Two of these in each toy join neighbouring AA cells in series, 300,000 a year, carrying up to 1.3 A under a cell force of 3 to 5 N. From a datum at mid-width where the bay's end wall meets its floor, the cells' axes lie 7.35 mm to each side and 7.4 mm above the floor; one cell touches with a pip 5.1 mm across, the other through a soldered 4.8 mm spring, and both are pushed in towards the floor. The floor is 1.6 mm thick with a slot of 3.3 x 0.45 mm at mid-width, a rib 3 mm high stands 0.4 mm from the end wall, the wall may be recessed by 0.6 mm from 12 mm above the floor, and the next contact begins 18 mm from the middle.

The rib leaves 0.4 mm, so the contact is stamped from 0.3 mm steel strip and nickel-plated against corrosion. A plate of 22.7 x 12 mm covers the one cell's pip and the other's spring. Between the cells it has about 0.5 milliohm, so 1.3 A loses less than 1 mV, and copper alloy is not needed.

A foot 3 mm wide goes through the floor's slot and is folded over behind it. This holds the plate without a screw. The inside radius of the fold equals the strip's thickness.

A cell's pip would catch on a square upper edge as it is pushed in. Two ramps, 3 mm wide and 2.2 mm long, are therefore bent back by 15 degrees into the recessed wall, one in line with each cell, and the pip slides up onto the plate.

The part in build123d (millimetres):

```python
"""Bridge contact. The origin is the datum at mid-width; y runs up from the bay's floor, and z away from its end wall."""

import math
from build123d import *

CELL_PITCH = 14.7
STRIP, STRIP_R, CONTACT_W, CONTACT_H, PLATE_Y, FOOT_W, TAG_Y, TAG_L = 0.3, 0.3, 8, 12, 0.1, 3, -1.4, 2.5
RAMP_W = 3
RAMP_L = 2.2
RAMP_ANGLE = 15


def polar(centre, distance, angle):
    return (centre[0] + distance * math.cos(math.radians(angle)), centre[1] + distance * math.sin(math.radians(angle)))


def ramps(span):
    """The x of a contact's ramps, one under each cell."""
    return sorted({-span / 2, span / 2})


span = CELL_PITCH
tag_straight = 0.0

with BuildPart() as plate:
    with BuildSketch():
        with Locations((0, PLATE_Y)):
            RectangleRounded(CONTACT_W + span, CONTACT_H, 0.6, align=(Align.CENTER, Align.MIN))
        with Locations((0, PLATE_Y + 1)):
            Rectangle(FOOT_W, PLATE_Y + 1 - TAG_Y + tag_straight, align=(Align.CENTER, Align.MAX))
    extrude(amount=STRIP)
    if not tag_straight:
        revolve(plate.faces().sort_by(Axis.Y)[0], Axis((0, TAG_Y, STRIP + STRIP_R), (-1, 0, 0)), 90)
        extrude(plate.faces().sort_by(Axis.Z)[-1], amount=TAG_L)
    top = PLATE_Y + CONTACT_H
    tip = polar((top, 0), RAMP_L, 0 if tag_straight else -RAMP_ANGLE)
    for x in ramps(span):
        with BuildSketch(Plane.YZ.offset(x)):
            Polygon((top, 0), tip, (tip[0], tip[1] + STRIP), (top, STRIP), align=None)
        extrude(amount=RAMP_W / 2, both=True)

result = plate.part
```
